- Rounded top for a toy robot's exchange forearm, bridging a step between two pieces.
- Datum: on the lower piece's top face, midway between the two rows of studs; x towards the higher piece.
- Lower row: studs at x -4, y ±4 mm, standing on z 0.
- Higher row: studs at x 4, y ±4 mm, standing on z 3.2 mm. That piece begins at about x 0.
- All studs are 4.8 mm across and 1.7 mm high.
- Nothing may pass 8 mm from the datum in x or y.
- It should look like one smooth curve, and help to hold the two pieces together.
- Pressed on and pulled off by children. 50,000 a year.

Both rows of studs have to sit under one skin, so the underside has a step of 3.2 mm at the middle, and each half rests on its own piece. That also ties the two together.

Outside, a single arc of 26.4 mm radius rises from 2.2 mm at the low edge to 6.4 mm near the high end. The body is 15.8 mm square and drafted.

Here a tube between the studs would have to stand across the step. Instead each stud gets its own square pocket, 4.78 mm wide, and is gripped on four flats. The pockets follow the arc and leave a 0.9 mm skin. The tightest point, over the higher studs, still has about 0.15 mm above a stud.

It is injection moulded in ABS. The core simply rises into the step, so no slide is needed and the curve stays free of parting lines.

Pockets alone would leave a solid cross between them, 3.2 mm thick. That is over three times the skin, and as it cools last it would draw sink marks into the smooth curve. So the cross has slots 2.2 mm wide from below, along both middle lines, up to the same 0.9 mm skin and ending 1.5 mm short of the outside. That leaves walls of 0.5 mm between slots and pockets, which draft thickens to at most 0.6 mm at the skin: two thirds of it, so that they don't draw sink marks in their turn.

The part in CadQuery (millimetres):

```python
"""Wide cover."""

import cadquery as cq

PITCH = 8.0
PLATE = 3.2
PLAY = 0.1  # each side of a piece stays this far inside the grid
TWO = 2 * PITCH - 2 * PLAY
STUD_D = 4.8
SEAT = STUD_D - 0.02  # width of a stud's pocket at its mouth; the draft tightens it further in
DRAFT = 0.6
STUDS_1X2 = [(0, -PITCH / 2), (0, PITCH / 2)]
CURVE_LOW, CURVE_CROWN = 2.2, 1.5
CORE_SLOT = 2.2  # width of the slots between the pockets; a solid cross there would draw sink marks into the curve


def level(z):
    return cq.Workplane("XY", origin=(0, 0, z))


def curve(r):
    return cq.Workplane("XZ").moveTo(crown, top - radius).circle(r).extrude(width, both=True)


width = TWO
rows = [y for _, y in STUDS_1X2]

top, crown = 2 * PLATE, TWO / 2 - CURVE_CROWN
radius = ((crown + TWO / 2) ** 2 + (top - CURVE_LOW) ** 2) / (2 * (top - CURVE_LOW))

low_pockets = level(0).pushPoints([(-PITCH / 2, y) for y in rows]).rect(SEAT, SEAT).extrude(top, taper=DRAFT)
high_pockets = level(PLATE).pushPoints([(PITCH / 2, y) for y in rows]).rect(SEAT, SEAT).extrude(top, taper=DRAFT)
cores = low_pockets.union(high_pockets)
for length, across in ((PITCH + SEAT, CORE_SLOT), (CORE_SLOT, PITCH + SEAT)):  # they end in line with the pockets
    cores = cores.union(level(0).rect(length, across).extrude(top, taper=DRAFT))
cores = cores.intersect(curve(radius - 0.9))

result = (
    level(0)
    .rect(TWO, width)
    .extrude(top + 1, taper=DRAFT)
    .intersect(curve(radius))
    .cut(level(0).center(PITCH, 0).rect(2 * PITCH, 2 * width).extrude(PLATE, taper=DRAFT))
    .cut(cores)
)
```
